A wheeled bin for spent component tape is pulled out by a bar across its front. The bar is welded between two side sheets, 1.9 mm thick and 772 mm apart, each with a 4 mm hole on the bar's axis. That axis lies 13 mm behind the bin's front face and 18 mm above the top of the front sheet, which is 1.2 mm thick and folded forward there. The hardest pull, when a castor catches, is taken as 200 N in the middle. Each machine has two bins, so 600 bars are needed a year, for indoor use.

A round tube is comfortable to grip and needs only two saw cuts. I take S235, which welds well to the sides, 19.05 mm across with a 1.5 mm wall and 772 mm long. It is powder-coated with the finished bin.

The thin side sheets hardly clamp the ends, so I count the tube as resting on them. Then 200 N × 772 / 4 = 38.6 N·m, and with a section modulus of 337 mm³ the stress is 115 MPa, half the yield strength. It bends just under 3 mm.

The diameter leaves about 13 mm between the tube and the front sheet's rounded fold. That is tight for fingers to close round it, but they can hook over it from above. The tube itself has no holes: its open ends meet the 4 mm holes in the side sheets, which let hot air out during welding.

CAD program (build123d, mm):

```python
"""Bin handle."""

from build123d import *

RIGHT = (1, 0, 0)
CUT = Mode.SUBTRACT
BIN_HALF = 386
BIN_HANDLE = (19.05, 13, 617)
HANDLE_WALL = 1.5


def facing(way, points):
    return [Location(Plane(tuple(p), z_dir=way)) for p in points]


def rods(d, way, points, length, mode=Mode.ADD):
    with Locations(*facing(way, points)):
        Cylinder(d / 2, length, align=(Align.CENTER, Align.CENTER, Align.MIN), mode=mode)


with BuildPart() as handle:
    rods(BIN_HANDLE[0], RIGHT, [(-BIN_HALF, 0, 0)], 2 * BIN_HALF)
    rods(BIN_HANDLE[0] - 2 * HANDLE_WALL, RIGHT, [(-BIN_HALF, 0, 0)], 2 * BIN_HALF, CUT)

result = handle.part
```
